This moving part links an air cylinder's rod to the seal of a silicone valve and travels 5 mm. Its datum is the rod's end, which has an M5 thread 10 mm deep and a 60 degree countersink, 5.6 mm at the mouth. When shut, the lower face of a plastic seat lies 114.4 mm below. The seat is 6 mm long with a 6 mm bore and 45 degree mouths of 8.6 mm, and the part seals against it from underneath, pulled up with 289 N. In its last travel it must draw back at least 30 mm³ of glue; when open it must let 20 Pa s silicone through the bore. Lip seals and guides of 6 mm run on it between. A collar against the rod's end is locked by an M3 screw 2.25 mm below the datum. The part goes in from below and is tightened to 1 N m with a socket. Below the seat is an 11.8 mm bore, free for 19 mm. 1,500 a year.

Lip seals want a clean, smooth surface, and plating could flake into the glue. So I use plain 303, turned, ground to 5.95 mm on the shank and passivated. At 130 mm long it is too slender to turn in one pull, so it is cut in short lengths at the collet.

The head is 9 mm across with a 45 degree cone. Above it a land of 5.95 mm, 1.5 mm long, enters the seat first and draws back 27.8 × 1.5 = 42 mm³. Then comes a 4 mm waist, which opens 15.7 mm² in the seat's bore. Closing pulls 23 MPa in it, and tightening twists it to 80 MPa.

A 5.5 mm hexagon below the head takes the socket. At the top a 60 degree cone centres the stem in the rod and also opens the seals' lips at assembly. The shallow groove for the set screw has sloped flanks to spare those lips.

The model, in OpenSCAD:

```openscad
/* Stem. From below: hexagon, head, sealing cone, suck-back land, waist, shank, set screw groove, a cone that opens the seals' lips and seats in the rod's countersink, and the stud. */

$fn = 96;
eps = 0.01;

PLAY = 0.05;                                 // running fits and pilots, off the shaft
PLASTIC_PLAY = 0.1;                          // the same for turned plastics
LEAD = 0.5;                                  // lead-in chamfers
TAN30 = tan(30);
M5 = [5, 0.8];
ROD_MOUTH_D = 5.6;
PLATE_T = 8;
COLLAR_H = 4.5;
UPPER_L = 75;
SPIGOT_L = 18.5;
SOCKET_FLOOR_Z = 31.5;
STEM_D = 6;
GLAND_HEAD_H = 3.5;
SEAT_MOUTH_D = 8.6;
HEAD_D = 9;
HEAD_L = 7;
DRIVE_AF = 5.5;                              // hexagon on the head's end, by which the stem is screwed into the rod
DRIVE_L = 3.5;
SUCK_BACK = 1.5;                             // land that runs in the seat before it shuts
WAIST_D = 4;                                 // waist that the glue passes
WAIST_L = 12;
STUD_L = 8.5;
STUD_PLAY = 0.03;
STUD_RELIEF_D = 3.9;
STUD_RELIEF_W = 1.6;
SET_GROOVE_D = 5.4;                          // floor for the set screw, with 30 degree flanks that spare the seals' lips
SET_GROOVE_W = 2.4;
LIFT = 4.5;                                  // travel up to shut
DROP = 0.5;                                  // and down to fully open
OUTLET_HEX_H = 5;
TIP_THREAD_L = 16.5;
TIP_L = 65;
UPPER_SHOULDER = SPIGOT_L + UPPER_L;
OUTLET_SHOULDER = TIP_THREAD_L + OUTLET_HEX_H;
Z_LOWER = TIP_L + OUTLET_SHOULDER;
Z_UPPER = Z_LOWER + SOCKET_FLOOR_Z;
Z_SEAT = Z_UPPER + PLASTIC_PLAY;
Z_PLATE = Z_UPPER + UPPER_SHOULDER;
Z_POST = Z_PLATE + PLATE_T;
Z_COLLAR = Z_POST + GLAND_HEAD_H + DROP;
Z_ROD = Z_COLLAR + COLLAR_H;
Z_STEM = Z_SEAT - (HEAD_D - SEAT_MOUTH_D) / 2 - HEAD_L - LIFT;
STEM_SEAT = Z_ROD - Z_STEM;                  // where the rod's end lies on the stem
STEM_SHOULDER = STEM_SEAT - (STEM_D - PLAY - ROD_MOUTH_D) / 2 / TAN30;
STEM_STUD = STEM_SEAT + (ROD_MOUTH_D - M5[0] + STUD_PLAY) / 2 / TAN30;
STEM_L = STEM_SEAT + STUD_L;

// Outline points (diameter, z) of a turned step, chamfered at its lower and upper end; slope is radial over axial.
function land(d, z0, z1, below = 0, above = 0, slope = 1) = concat(
    below > 0 ? [[d - 2 * below * slope, z0], [d, z0 + below]] : [[d, z0]],
    above > 0 ? [[d, z1 - above], [d - 2 * above * slope, z1]] : [[d, z1]]
);

// The same for a bore, whose chamfers open outward.
function hollow(d, z0, z1, below = 0, above = 0, slope = 1) =
    land(d, z0, z1, below, above, -slope);

STEM_LAND = HEAD_L + (HEAD_D - STEM_D + PLAY) / 2;
STEM_WAIST = STEM_LAND + SUCK_BACK + (STEM_D - PLAY - WAIST_D) / 2;
STEM_SHANK = STEM_WAIST + WAIST_L;
DRIVE_D = DRIVE_AF / cos(30);
SET_GROOVE_Z = STEM_SEAT - COLLAR_H / 2;
SET_GROOVE_FLANK = (STEM_D - PLAY - SET_GROOVE_D) / 2 / TAN30;
STEM_HEAD = land(HEAD_D, DRIVE_L, HEAD_L, below = 2 * LEAD);
SET_GROOVE = hollow(SET_GROOVE_D,
    SET_GROOVE_Z - SET_GROOVE_W / 2 - SET_GROOVE_FLANK,
    SET_GROOVE_Z + SET_GROOVE_W / 2 + SET_GROOVE_FLANK,
    SET_GROOVE_FLANK, SET_GROOVE_FLANK, TAN30);
STUD_RELIEF = land(STUD_RELIEF_D, STEM_STUD, STEM_STUD + STUD_RELIEF_W);
STEM_OUTLINE = concat(
    STEM_HEAD,
    land(STEM_D - PLAY, STEM_LAND, STEM_LAND + SUCK_BACK),
    land(WAIST_D, STEM_WAIST, STEM_SHANK - (STEM_D - PLAY - WAIST_D) / 2),
    [[STEM_D - PLAY, STEM_SHANK]],
    SET_GROOVE,
    [[STEM_D - PLAY, STEM_SHOULDER], [M5[0] - STUD_PLAY, STEM_STUD]],
    STUD_RELIEF,
    land(M5[0] - STUD_PLAY, STEM_STUD + STUD_RELIEF_W, STEM_L, above = LEAD)
);

// The solid between an outline and the axis.
module turned(outline) {
    points = concat([[0, outline[0][1]]], outline, [[0, outline[len(outline) - 1][1]]]);
    rotate_extrude()
        polygon([for (p = points) [p[0] / 2, p[1]]]);
}

// A hexagonal prism with a corner on +X, its lower corners chamfered.
module drive() {
    h = DRIVE_L + eps;
    intersection() {
        cylinder(h = h, d = DRIVE_D, $fn = 6);
        cylinder(h = h, d1 = DRIVE_D - 2 * LEAD, d2 = DRIVE_D - 2 * LEAD + 2 * h);
    }
}

module stem() {
    union() {
        drive();
        turned(STEM_OUTLINE);
    }
}

stem();
```
